On the 37 mm steel shell of a shock absorber, this seat carries the lower end of a vehicle's coil spring, which presses with 3,000 N over a bump. The spring shares the shell's axis and measures 80 mm outside and 60 mm inside; it is wound right-hand, and its unground end, tapered to 7 mm thick at the tip, climbs 7 mm over the last turn, measured from the underside of its tip, which must not creep round. Nothing may be wider than 105 mm, road water must not stand in the seat, and 30,000 are made a year.

An unground spring end needs a floor that follows it. The floor therefore climbs 7 mm in a right-hand ramp and falls back within 24° in a step, which stops the spring's tip.

I draw the seat from 2 mm S235 sheet. The dish is 83 mm wide inside, so the spring has 1.5 mm a side, and 18 mm deep at its lowest. A small outward rim brings it to 92 mm. The upright wall also works as a hoop that keeps the dish from rolling over under load.

Inside the floor a funnel leads down to a neck of 37.4 mm bore, 0.2 mm a side over the shell, where it is welded. With a 2 mm fillet, 3,000 / (π x 37 x 1.4) gives 18 MPa; bending of the dish is to be load tested. A 4 mm hole in the funnel, pierced after drawing, lets out all but a thin ring of water beside the shell. The seat is painted after welding.

The part in FreeCAD (millimetres):

```python
"""Spring seat."""

from math import atan2, hypot, pi, radians, sin, tan

import FreeCAD as App
import Part
from FreeCAD import Vector

WELD_PLAY = 0.4  # on the diameter, where a drawn piece slips over the tube
TUBE_D = 37
SEAT_D, SEAT_WALL_D, SEAT_T, SEAT_DEPTH, SEAT_FLOOR_D = 92, 87, 2, 18, 50
SEAT_LIP_R, SEAT_R = 2, 4
STEP_H, STEP_ARC, STEP_TURN = 7, 24, 220  # the floor winds up under the road spring's end coil, to a step that stops its tip
SEAT_NECK_DEPTH, SEAT_H = 23, 28  # funnel and neck behind the dish
WEEP_D, WEEP_R, WEEP_DEPTH, WEEP_TILT = 4, 22, 19.5, 60  # lets road water out of the funnel


def section(*corners):
    """Half section of a round piece from (radius, z) corners; a third number rounds that corner."""
    points = [Vector(corner[0], 0, corner[1]) for corner in corners]
    edges = []
    start = points[0]  # the first corner is always sharp
    for i in range(1, len(corners)):
        point = points[i]
        if len(corners[i]) == 3:
            radius = corners[i][2]
            back = (points[i - 1] - point).normalize()
            ahead = (points[(i + 1) % len(points)] - point).normalize()
            half = back.getAngle(ahead) / 2
            arc_start = point + back * (radius / tan(half))
            arc_middle = point + (back + ahead).normalize() * (radius / sin(half) - radius)
            arc_end = point + ahead * (radius / tan(half))
            edges.append(Part.LineSegment(start, arc_start).toShape())
            edges.append(Part.Arc(arc_start, arc_middle, arc_end).toShape())
            start = arc_end
        else:
            edges.append(Part.LineSegment(start, point).toShape())
            start = point
    edges.append(Part.LineSegment(start, points[0]).toShape())
    return Part.Wire(edges)


def dish_section(turn, rise, slope, rim_d, neck_end):
    """Section of the seat where its floor has risen so far and has that slope along the coil."""
    wall, funnel, neck, floor = SEAT_WALL_D / 2, SEAT_FLOOR_D / 2, (TUBE_D + WELD_PLAY) / 2, rise - SEAT_DEPTH
    under, cone = floor - SEAT_T * hypot(1, slope), atan2(SEAT_NECK_DEPTH + floor, funnel - neck)
    return section(
        (rim_d / 2, 0), (wall - SEAT_T, 0, SEAT_LIP_R + SEAT_T), (wall - SEAT_T, floor, SEAT_R),
        (funnel, floor, SEAT_R + SEAT_T), (neck, -SEAT_NECK_DEPTH, SEAT_R + SEAT_T), *neck_end,
        (neck + SEAT_T, -SEAT_NECK_DEPTH - SEAT_T * tan(pi / 4 - cone / 2), SEAT_R), (funnel + SEAT_T * tan(cone / 2), under, SEAT_R),
        (wall, under, SEAT_R + SEAT_T), (wall, -SEAT_T, SEAT_LIP_R), (rim_d / 2, -SEAT_T),
    ).rotated(Vector(0, 0, 0), Vector(0, 0, 1), turn)


def dish(rim_d, *neck_end):
    """The ramp climbs evenly from the foot of the step, and the step falls back in an S."""
    steepest = pi / 2 * STEP_H / (radians(STEP_ARC) * (SEAT_FLOOR_D + SEAT_WALL_D) / 4)
    ramp = [(STEP_TURN + (360 - STEP_ARC) * i / 32, STEP_H * i / 32, 0) for i in range(33)]
    step = [(STEP_TURN - STEP_ARC * i / 8, STEP_H * sin(pi * i / 16) ** 2, steepest * sin(pi * i / 8)) for i in range(9)]
    ramp_solid, step_solid = (
        Part.makeLoft([dish_section(*row, rim_d, neck_end) for row in rows], True, False, False, 8) for rows in (ramp, step)
    )
    return ramp_solid.fuse(step_solid)


neck = (TUBE_D + WELD_PLAY) / 2
weep = Part.makeCylinder(WEEP_D / 2, 3 * SEAT_T, Vector(0, 0, -3 * SEAT_T / 2))
weep.rotate(Vector(0, 0, 0), Vector(1, 0, 0), WEEP_TILT)
weep.translate(Vector(0, WEEP_R, -WEEP_DEPTH))
seat = dish(SEAT_D, (neck, -SEAT_H), (neck + SEAT_T, -SEAT_H)).cut(weep)

result = seat
Part.show(result)
```
